This is the core of a rotor boom: it joins two carbon tubes, hangs them under the wing and holds the motors' connector.

Datum: the front wing screw's axis and the top face, which bears on the wing. Two M5 screws come from above at 0 and 105 mm aft, through wing fittings with 10 mm bores, 12.5 mm deep; the rear bore is a slot, 11 mm long fore and aft. The tubes are 13.9 mm outside and 12 mm inside. One runs forward from 20 mm ahead, the other aft from 135 mm behind; their axes are 9.3 mm (front) and 9.5 mm (rear) below the face there and fall 1.85° away from the wing. Each rotor lifts up to 33 N, the front one 318 mm ahead of the datum, and must stay upright. Three 2.9 mm leads come through each tube to a D-sub centred at 62 mm, body 57.7 x 10.7 mm, M2.5 holes 63.5 mm apart. The fairing leaves 22 mm of width and 19 mm of depth, with rounded lower corners.

600 a year.

Threads, a connector seat and two angled sockets have to stay in line, so one bar of 6061-T6 is milled in two set-ups, with the sockets drilled in a jig. It is anodised.

The block is 155 mm long and 17.5 mm square. The lower edges are chamfered by 2 mm to clear the fairing's round corners. Two 9.9 mm spigots, 12 mm high, enter the wing's bores and take the side loads off the M5 screws.

Each tube sits 31 mm deep in a 14 mm socket. A 2 mm cross pin sets its angle, so the rotor stays upright while the glue cures. The pin passes 4 mm under the axis and leaves 9 mm of the tube's bore for the leads.

The connector lies over a pocket 58.4 mm long and 15.5 mm deep, where the leads turn up; 8 mm ways join it to the sockets. This pocket leaves walls and a floor of 2 mm, and 1.4 mm across the chamfered corners. At 33 × 318 = 10.5 N m that section carries about 40 MPa.

The model, in build123d:

```python
"""Boom block. x runs aft and z up, from the aircraft's origin: the front wing screw's axis is at x = 397, the top face at z = 172."""

from collections import namedtuple
from build123d import *

BOOM_SCREWS = (397, 502)
BOOM_SPIGOT = (9.9, 12)
Dsub = namedtuple("Dsub", "holes flange front back power signal")
DSUB_PITCH = 6.85
DSUB_PLAY = 0.35
DC_8W8 = Dsub(63.5, 69.3, 54.8, 57.7, tuple(DSUB_PITCH * (3.5 - k) for k in range(8)), ())  # its two front contacts are spare
PHASE_X = 459
PHASE_SCREW = (2.5, 6)
ROTOR_X, POD_RISE = (79, 743), 2.6  # the rear pods stand a little higher
MOTOR_Z = 159.5
TUBE_D, TUBE_SLOPE, TUBE_START, TUBE_DROP, TUBE_SOCKET = 14, 1.85, 29, 5.5, 31
BLOCK_TOP, BLOCK, BLOCK_OVERHANG, BLOCK_POCKET = 172, 17.5, (20, 30), (13.5, 15.5)  # width and depth of the pockets
BLOCK_POCKETS = [(412, 423), (PHASE_X - DC_8W8.back / 2 - DSUB_PLAY, PHASE_X + DC_8W8.back / 2 + DSUB_PLAY)]
BLOCK_WAY = (8, 2)
TUBE_PIN, TUBE_PINS = (2, 16), (8, 20)  # diameter, length; from the pod end and from the wing end of a tube. They set each rotor upright within 0.5 degrees
PIN_DROP = 4  # the pins cross under the tube's axis, and leave 9 mm for the three leads, which bundle to 6.3
UP, DOWN = (Align.CENTER, Align.CENTER, Align.MIN), (Align.CENTER, Align.CENTER, Align.MAX)


def brick(xs, ys, zs):
    return Solid.make_box(xs[1] - xs[0], ys[1] - ys[0], zs[1] - zs[0], Plane((xs[0], ys[0], zs[0])))


def peg(d, start, end):
    way = Vector(end) - Vector(start)
    return Solid.make_cylinder(d / 2, way.length, Plane(start, z_dir=way))


MOUNT_PLACES = [Location((ROTOR_X[0], 0, MOTOR_Z)), Location((ROTOR_X[1], 0, MOTOR_Z + POD_RISE), (0, 0, 180))]
TUBE_AT = Location((TUBE_START, 0, -TUBE_DROP), (0, 90 - TUBE_SLOPE, 0))  # on a mount; z runs toward the wing
BLOCK_ENDS = (BOOM_SCREWS[0] - BLOCK_OVERHANG[0], BOOM_SCREWS[1] + BLOCK_OVERHANG[1])
TUBE_LENGTHS = [abs(end - x) - TUBE_START + TUBE_SOCKET for end, x in zip(BLOCK_ENDS, ROTOR_X)]


def dsub_holes(size):
    return [(0, -size.holes / 2), (0, size.holes / 2)]


LEAD_IN = 0.5


def drilled(place, d, depth):
    """What a twist drill takes out along -z of a place."""
    return [place * peg(d, (0, 0, 3), (0, 0, -depth)), place * Solid.make_cone(d / 2, 0, 0.3 * d, Plane((0, 0, -depth), z_dir=(0, 0, -1)))]


BLOCK_SOCKETS = [place * TUBE_AT * Location((0, 0, length - TUBE_SOCKET), (180, 0, 0)) for place, length in zip(MOUNT_PLACES, TUBE_LENGTHS)]
BLOCK_WAYS = [(place * Pos(BLOCK_WAY[1], 0, 0), BLOCK_WAY[0], abs(end - x) + 0.5) for place, end, x in zip(BLOCK_SOCKETS, BLOCK_ENDS, BLOCK_POCKETS[1])]
BLOCK_BORES = [*[(place, TUBE_D, TUBE_SOCKET) for place in BLOCK_SOCKETS], *BLOCK_WAYS]
BLOCK_PINS = [place * TUBE_AT * Location((PIN_DROP, 0, length - TUBE_PINS[1]), (90, 0, 0)) for place, length in zip(MOUNT_PLACES, TUBE_LENGTHS)]
PHASE_SCREWS = [(PHASE_X + y, 0) for _, y in dsub_holes(DC_8W8)]
BLOCK_CHAMFER = 2
POCKET_CORNER = 3.5

width, depth = BLOCK_POCKET
with BuildPart() as part:
    add(brick(BLOCK_ENDS, (-BLOCK / 2, BLOCK / 2), (BLOCK_TOP - BLOCK, BLOCK_TOP)))
    chamfer(part.edges().filter_by(Axis.X).group_by(Axis.Z)[0], BLOCK_CHAMFER)
    with Locations(*[(x, 0, BLOCK_TOP) for x in BOOM_SCREWS]):
        Cylinder(BOOM_SPIGOT[0] / 2, BOOM_SPIGOT[1], align=UP)
    chamfer(part.edges().group_by(Axis.Z)[-1], LEAD_IN)
    with BuildSketch(Plane.XY.offset(BLOCK_TOP)):
        for x0, x1 in BLOCK_POCKETS:
            with Locations(((x0 + x1) / 2, 0)):
                RectangleRounded(x1 - x0, width, POCKET_CORNER)
    extrude(amount=-depth, mode=Mode.SUBTRACT)
    with Locations(*[(x, y, BLOCK_TOP) for x, y in PHASE_SCREWS]):
        Cylinder(PHASE_SCREW[0] / 2, BLOCK / 2, align=DOWN, mode=Mode.SUBTRACT)  # M2.5
    with Locations(*[(x, 0, BLOCK_TOP + BOOM_SPIGOT[1]) for x in BOOM_SCREWS]):
        Cylinder(2.5, BOOM_SPIGOT[1] + 6, align=DOWN, mode=Mode.SUBTRACT)  # M5
    add([cut for bore in BLOCK_BORES for cut in drilled(*bore)], mode=Mode.SUBTRACT)
    with Locations(*BLOCK_PINS):
        Cylinder(TUBE_PIN[0] / 2, BLOCK + 2, mode=Mode.SUBTRACT)

result = part.part
```
